When the thumb presses the ejector of our handheld pipette, the index finger holds against it under a hook behind the display housing. Please design that hook. The thumb gives up to 22 N and the pipette weighs 2.7 N, so take 25 N, square to the hook and anywhere along it. It has to cover most of a 20 mm finger.

Measure from a 1.75 mm pilot hole in the housing's rear face, on the centre line. The face is nearly flat and rises about 1 mm in 12 toward the grip. Two open screw wells, 4.9 mm across, lie 8 mm to either side; their screws should be hidden. The battery door's tongue starts 3.5 mm above the hole, 0.25 mm under the face, and must be kept down. The door's full thickness starts at 5.5 mm.

It is wiped with 70% ethanol. We need 5,000 a year.

The finger can press anywhere, so I size the blade for all 25 N at its tip. Where the root's 3 mm radius ends, the blade is about 20.5 mm wide and 3.4 mm thick. With a 16 mm lever that makes 25 × 16 / (20.5 × 3.4² / 6) = 10 MPa, which is low for PC-ABS.

The foot has to be as stout as the blade. Beside the blade's radius it is 22 mm wide and 3.6 mm thick, and the load at the tip has a 21 mm lever there: 25 × 21 / (22 × 3.6² / 6) = 11 MPa. For PC-ABS that is loaded at every ejection and wiped with ethanol I want no more than 15 MPa. A foot 1.5 mm thinner would be far too weak: at 2.1 mm thick, and with a 22 mm lever, it would see 25 × 22 / (22 × 2.1² / 6) = 34 MPa.

The blade stands about 19 mm off the housing and curves round the finger. It narrows to 16 mm at the tip, with 6 mm corners. Both its faces lean the same way, so a two-plate mould opens straight and 5,000 a year need no slide.

The foot follows the housing's face and is 4.1 mm thick at the hole, where one 2.2 mm tapping screw, 9.5 mm long, holds it. Two pegs enter the screw wells with about 0.17 mm of play a side. They stop the hook turning on its single screw, and the foot hides the screws below. It ends 5 mm above the hole, so it covers 1.5 mm of the door's tongue and clears the thick part by 0.5 mm.

CAD program (build123d, mm):

```python
"""Finger hook. The housing's pilot hole is at x = 0, y = 31.5; y runs up the housing, away from the grip, and -z points out of its rear face."""

from functools import cache
from math import cos, degrees, pi, radians, sin, tan
from build123d import *

DRAFT = 0.6
CLEAR_D = 2.4
WELL_D = 4.6
LEAN = 45
SEAM, BEND_END, BEND_R, SEAM_LEAN = -8, 9, 40, 0.05
SHELL_ROWS = [  # place along the seam, half width, (depth, fullness) in front and behind
    (-112, 12.4, (17.4, 2.2), (15.6, 2.2)),
    (-98, 13, (18, 2.2), (16.9, 2.2)),
    (-84, 13.7, (18.5, 2.2), (18.2, 2.2)),
    (-70, 14.4, (19.1, 2.2), (19.1, 2.3)),
    (-58, 14.9, (19.6, 2.2), (19.5, 2.3)),
    (-48, 15.3, (20.1, 2.3), (19.7, 2.3)),
    (-40, 15.6, (20.5, 2.4), (19.7, 2.3)),
    (-33, 15.8, (20.3, 2.5), (19.6, 2.3)),
    (-27, 16, (17.8, 2.7), (19.4, 2.4)),
    (-21, 16.2, (14.2, 3.1), (19.1, 2.5)),
    (-14, 16.7, (11, 3.6), (18.8, 2.6)),
    (-7, 17.9, (9, 4), (18.6, 2.8)),
    (1, 19.8, (8, 4.4), (18.5, 3)),
    (9, 21.4, (7.8, 4.8), (18.4, 3.3)),
    (19, 22.2, (8, 5), (17.8, 3.6)),
    (30, 22.5, (8, 5), (16.8, 3.9)),
    (43, 22.5, (8, 5), (16, 4)),
    (56, 22.5, (8, 5), (15.7, 4)),
    (68, 22.5, (8, 5), (15.6, 4)),
    (76, 22.5, (8, 5), (15.5, 4))]
TOP_L = 12.4
TOP_ROWS = [  # shares of length, width and depth
    (0.22, 1, 1), (0.43, 0.99, 0.985), (0.6, 0.935, 0.95), (0.72, 0.83, 0.89), (0.81, 0.7, 0.81),
    (0.88, 0.56, 0.71), (0.93, 0.43, 0.6), (0.965, 0.31, 0.48), (0.985, 0.21, 0.36)]
MAIN_HOLES = [(x * way, y) for x, y in ((8, 31.5), (11, 81.5)) for way in (1, -1)]
HOOK_SCREW = (0, 31.5)
HOOK_FOOT = -28.8  # leaves the foot 3.6 thick beside the blade's radius
HOOK_END = 36.5
HOOK_INSIDE = [(20, -24), (18, -35), (13.5, -44.5)]  # the arc that lies on the finger
CUT, KEEP = Mode.SUBTRACT, Mode.INTERSECT


def turned(*points):
    """An outline of (r, z) points, turned about Z."""
    with BuildPart() as part:
        with BuildSketch(Plane.XZ):
            Polygon(*points, align=None)
        revolve()
    return part.part


def peg(d, start, end, draft=DRAFT):
    """A round boss or hole along Z, d across at start, that narrows toward end."""
    return turned((0, start), (d / 2, start), (d / 2 - abs(end - start) * tan(radians(draft)), end), (0, end))


def station(u):
    """The frame of the section at u along the seam, which runs up the grip, round the bend and up the display."""
    turn = min(max((BEND_END - u) / BEND_R, 0), radians(LEAN))
    return Pos(0, BEND_END, SEAM - BEND_R) * Rot(degrees(turn), 0, 0) * Pos(0, u - BEND_END + BEND_R * turn, BEND_R)


def section(u, half, depth, fullness, side):
    """Half a superellipse that leans in from the seam and begins 1 beyond it."""
    points = []
    for angle in (pi * k / 16 for k in range(17)):
        reach = (abs(cos(angle)) ** fullness + abs(sin(angle)) ** fullness) ** (-1 / fullness)
        rise = (depth + 1) * reach * sin(angle) - 1
        points.append(((half - SEAM_LEAN * rise) * reach * cos(angle), 0, side * rise))
    return station(u) * Wire([Edge.make_spline(points, parameters=list(range(17))), Edge.make_line(points[-1], points[0])])


def skin_rows(side, inset):
    rows = [(u, half - inset, halves[side < 0][0] - inset, halves[side < 0][1]) for u, half, *halves in SHELL_ROWS]
    u, half, depth, fullness = rows[-1]
    return rows + [(u + (TOP_L - inset) * a, half * b, depth * c, fullness) for a, b, c in TOP_ROWS]


@cache
def skin(side, inset=0):
    """The body of the front (1) or rear (-1) half of the handle, inset below its outer face."""
    return Solid.make_loft([section(*row, side) for row in skin_rows(side, inset)])


root, middle, tip = HOOK_INSIDE
heel = root[0] + 3.2, HOOK_FOOT
with BuildPart() as hook:
    with BuildSketch(Plane.YZ) as profile:
        with BuildLine():
            ThreePointArc(*HOOK_INSIDE)
            back = ThreePointArc((tip[0] + 2.2, tip[1] - 1), (middle[0] + 3, middle[1] - 0.5), heel)
            Line(tip, back @ 0)
            Polyline(back @ 1, (HOOK_END, HOOK_FOOT), (HOOK_END, -20), (root[0], -20), root)
        make_face()
        fillet(profile.vertices().sort_by_distance(heel)[0], 3)
    extrude(amount=13, both=True)
    with BuildSketch(Plane.XZ) as outline:
        Polygon((-12, -20), (-8, tip[1]), (8, tip[1]), (12, -20), align=None)
        fillet(outline.vertices().group_by(Axis.Y)[0], 6)
    extrude(amount=-45, mode=KEEP)
    add(skin(-1), mode=CUT)
    with Locations(*MAIN_HOLES[:2]):  # pegs in the screw wells keep it square
        add(peg(WELL_D, HOOK_FOOT + 1, -23))
    with Locations(HOOK_SCREW):
        add(peg(CLEAR_D, -20, -30, 0), mode=CUT)

result = hook.part
```
